A laser height sensor sits in an open-topped box on a drone's leg and needs closing from above. The box's rim is 22.5 × 38 with its corners cut by 3.7. Its pocket, 16.4 × 34.4 with round ends, is centred in the rim, and four 1.3 mm pilot holes for 1.7 mm tapping screws stand on a 16.2 × 30.8 rectangle. The sensor's top lies 1 mm below the rim. It must be held down by a foam pad, 7 × 10 and 1.5 thick, centred 7 mm from the middle along the long side; from 1.5 mm on the pad's side of the middle, and all the way beyond, the sensor's top steps down for a plug. The sensor weighs 9 g, the leg is jolted at every landing, and 100 boxes are closed a year.

The foam does the holding, so this can be a thin flat cover. I make it 1.2 mm thick in PA12, printed in nylon powder with the show face up, and give it the rim's outline with a 0.4 mm chamfer on top.

A spigot 0.6 deep, 16 × 34, drops into the pocket with 0.2 mm all round. It lines the holes up before the screws go in and still stays 0.4 clear of the sensor. A window of 7.4 × 10.4 in the spigot seats the pad and keeps it from creeping off the sensor's high part onto the plug. There the pad is squeezed from 1.5 to 1 mm, which keeps the sensor on its floor when the leg is jolted.

The four 2 mm screw holes keep 1.16 mm of material to the cut corners, and 0.76 mm at the top face, where the chamfer takes its 0.4. To reach the plug, one undoes four screws.

CAD program (CadQuery, mm):

```python
"""Ranger lid."""

import cadquery as cq

PLAY = 0.2  # in printed sockets
LEAD_IN = 0.4
CLEAR = {1.7: 2, 2: 2.3, 2.2: 2.5, 2.5: 2.9, 3: 3.4}
FOAM, SPIGOT = (7, 10, 1), 0.6  # under the sensors' lids: pads of 1.5, squeezed to 1
RANGER_BOX = (22.5, 38, 22.8)
RANGER_CHAMFER = 3.7
RANGER_SCREWS = (16.2, 30.8)
RANGER_BODY = (34, 16)
SENSOR_LID = 1.2
SENSOR_PAD_Y = -7


def spigot(length, width):
    """A rim that finds a lid in its pocket, round the seat of a foam pad."""
    return (
        cq.Workplane("XY")
        .slot2D(length, width, 90)
        .moveTo(0, SENSOR_PAD_Y)
        .rect(FOAM[0] + 2 * PLAY, FOAM[1] + 2 * PLAY)
        .extrude(-SPIGOT)
    )


lid = (
    cq.Workplane("XY")
    .rect(*RANGER_BOX[:2])
    .extrude(SENSOR_LID)
    .edges("|Z")
    .chamfer(RANGER_CHAMFER)
    .faces(">Z")
    .edges()
    .chamfer(LEAD_IN)
    .faces(">Z")
    .workplane(origin=(0, 0, 0))
    .rarray(*RANGER_SCREWS, 2, 2)
    .hole(CLEAR[1.7], SENSOR_LID)
    .union(spigot(*RANGER_BODY))
)

result = lid
```
